The back of a robot's camera head has to open for service, and this is its lid. The centre of the head is the datum.

- The head is a ball, 67 mm across, with flat cheeks 49 mm apart. It is cut off square 16 mm behind the centre, and the lid completes its shape.
- M2 threads in the cut face are 20 mm left and right of the centre.
- The camera's 3 mm lead leaves through the lid and runs down behind the neck. Its plug, 7.4 x 2.6 mm, is fitted first and has to pass through.
- The plug must take no pull. A bought split grommet with a 3 mm bore keeps the lead from chafing. It needs a 12 mm hole in a flat panel 2 to 2.5 mm thick, and its lips are 14.5 mm across.
- It must survive knocks in falls. Five a year.

A piece of a ball with an angled flat in it would be slow to mill, and five a year pay for no mould. I print it in PA12, rim down, with a 2.2 mm wall that takes knocks without cracking.

The lead should leave the way it is going, so the grommet's seat faces backward and 40° down. Cutting the ball flat 32.6 mm from its centre gives a face 15.4 mm across, just enough for the lips. A flat pad inside brings the panel to 2.28 mm. The 12 mm hole passes the plug before the grommet closes round the lead. But the grommet's 3 mm bore is only as wide as the lead and doesn't grip it, so alone it would let a pull reach the plug. Before the lid is screwed on, I therefore have a 2.5 mm cable tie drawn tight round the lead, 30 mm from the plug. The grommet's inner lip is 24 mm from the plug, so a pull stops the tie there with 6 mm of lead still slack. For service the lid slides back along the lead, away from the tie.

Two 8 mm bosses carry the M2 screws. Their heads go down 4.4 mm wells to a 2 mm floor, so an M2 x 6 screw has 4 mm left for the thread and nothing stands out of the ball.

The part in CadQuery (millimetres):

```python
"""Head cap. Closes the head behind the camera; the camera's lead leaves through a grommet on its flat.
A cable tie on the lead stops against the grommet from inside, so that the plug takes no pull.

The origin is on the neck's tilt axis, 110 below the head's centre. Z points up and Y back.
"""

import math
import cadquery as cq

STALK = 110                   # neck tilt axis to the middle of the head
PLATE = 2.28
CLEAR = {2: 2.2, 2.5: 2.7, 3: 3.4, 4: 4.5}
GROMMET_HOLE = 12
HEAD_R = 33.5
HEAD_FLAT = 24.5
HEAD_WALL = 2.2
HEAD_SEAM = 16                # the cap parts so far behind the middle
CAP_BOLTS = [(STALK, x) for x in (-20, 20)]      # (z, x)
CAP_FLAT, CAP_DROOP = HEAD_R - 0.9, 40      # the grommet's seat: so far from the head's middle, and so many degrees down its back


def head_ball(inset=0):
    """The ball with its two flat cheeks; its centre lies STALK above the tilt axis, and the lens looks along -Y."""
    middle = cq.Workplane("XY", origin=(0, 0, STALK))
    cheeks = middle.box(2 * (HEAD_FLAT - inset), 3 * HEAD_R, 3 * HEAD_R)
    return middle.sphere(HEAD_R - inset, direct=(1, 0, 0)).intersect(cheeks)


droop = math.radians(CAP_DROOP)
CAP_SEAT = cq.Plane(origin=(0, 0, STALK), xDir=(1, 0, 0), normal=(0, math.cos(droop), -math.sin(droop)))
seam = cq.Workplane("ZX", origin=(0, HEAD_SEAM, 0))

bosses = seam.pushPoints(CAP_BOLTS).circle(4).extrude(HEAD_R)
seat = (
    cq.Workplane(CAP_SEAT)
    .workplane(offset=CAP_FLAT - PLATE)      # the inside of that seat
    .circle(HEAD_R / 2)
    .extrude(PLATE)
)
inside = bosses.union(seat).intersect(head_ball(HEAD_WALL / 2))
behind = seam.center(STALK, 0).rect(3 * HEAD_R, 3 * HEAD_R).extrude(2 * HEAD_R)

screws = seam.pushPoints(CAP_BOLTS).circle(CLEAR[2] / 2).extrude(HEAD_R)
screw_heads = seam.workplane(offset=2).pushPoints(CAP_BOLTS).circle(2.2).extrude(HEAD_R)

flat = cq.Workplane(CAP_SEAT).workplane(offset=CAP_FLAT)
seat_relief = flat.circle(HEAD_R / 2).extrude(HEAD_WALL)
grommet_hole = flat.circle(GROMMET_HOLE / 2).extrude(2 * PLATE, both=True)

result = (
    head_ball()
    .cut(head_ball(HEAD_WALL))
    .union(inside)
    .intersect(behind)
    .cut(screws)
    .cut(screw_heads)
    .cut(seat_relief)
    .cut(grommet_hole)
)
```
